A muscle electrode sits in a window of a prosthetic socket and must follow the muscle by about 1 mm while staying pressed to the skin. Design what suspends it. The datum is the centre of the electrode's skin face.
- Electrode case: 27 × 18 mm, corners 3 mm. A groove runs round it from 2.45 to 3.75 mm above the skin face; its floor measures 26.3 × 17.3 mm.
- Socket window: 28.8 × 19.8 mm.
- At both ends of the window the socket has a slot 5.1 mm wide, reaching 25.8 mm from the centre, with a 2.6 mm hole 2.8 mm deep at 23 mm. The slot's floor lies 3.7 mm above the skin face. Up to 20.7 mm from the centre it is deeper, at 5.3 mm, so that what lies there can bend.
- The electrode can be changed in the clinic.
- Constant sweat and skin contact.
- 4,000 a year.

Suspension and seat can be one elastic piece, so this is a band with two arms, moulded in TPU. It is flat on its skin side and needs only a plain open-and-shut mould.

The band is 1.2 mm thick in the 1.3 mm groove. Its opening is 26.1 × 17.1 mm, 0.1 mm a side under the groove's floor, so it grips by stretch and comes off for a change. Outside it measures 28.2 × 19.2 mm, or 28.4 × 19.4 mm when stretched on to the case, and there clears the window by 0.2 mm all round.

Each arm is 4.5 mm wide and ends 25.5 mm from the centre. About 6.5 mm of it lies free over the deeper slot and bends. A peg 2.5 mm across and 2.5 mm long stands at 23 mm and is bonded in the socket's hole.

The part in build123d (millimetres):

```python
"""Electrode cradle. An elastic band round the case, with an arm and a peg at each end; its skin side lies on z = 0, 2.5 mm above the electrode's skin face."""

from build123d import *

ELECTRODE_LENGTH = 27
ELECTRODE_WIDTH = 18
ELECTRODE_CORNER = 3
ELECTRODE_ARM = 12
ELECTRODE_ARM_WIDTH = 4.5
ELECTRODE_ARM_THICK = 1.2
CRADLE_PROUD, CRADLE_GROOVE, CRADLE_STRETCH = 0.6, 0.35, 0.1
ELECTRODE_PEG_D = 2.5
ELECTRODE_PEG_LENGTH = 2.5
ELECTRODE_PEG_X = 23


def round_electrode(margin):
    """Length, width and corner of an outline that far outside the electrode's."""
    return ELECTRODE_LENGTH + 2 * margin, ELECTRODE_WIDTH + 2 * margin, ELECTRODE_CORNER + margin


with BuildPart() as cradle:
    with BuildSketch():
        RectangleRounded(*round_electrode(CRADLE_PROUD))
        Rectangle(ELECTRODE_LENGTH + 2 * ELECTRODE_ARM, ELECTRODE_ARM_WIDTH)
        RectangleRounded(*round_electrode(-CRADLE_GROOVE - CRADLE_STRETCH), mode=Mode.SUBTRACT)
    extrude(amount=ELECTRODE_ARM_THICK)
    with BuildSketch(Plane.XY.offset(ELECTRODE_ARM_THICK)):
        with GridLocations(2 * ELECTRODE_PEG_X, 0, 2, 1):
            Circle(ELECTRODE_PEG_D / 2)
    extrude(amount=ELECTRODE_PEG_LENGTH)

result = cradle.part
```
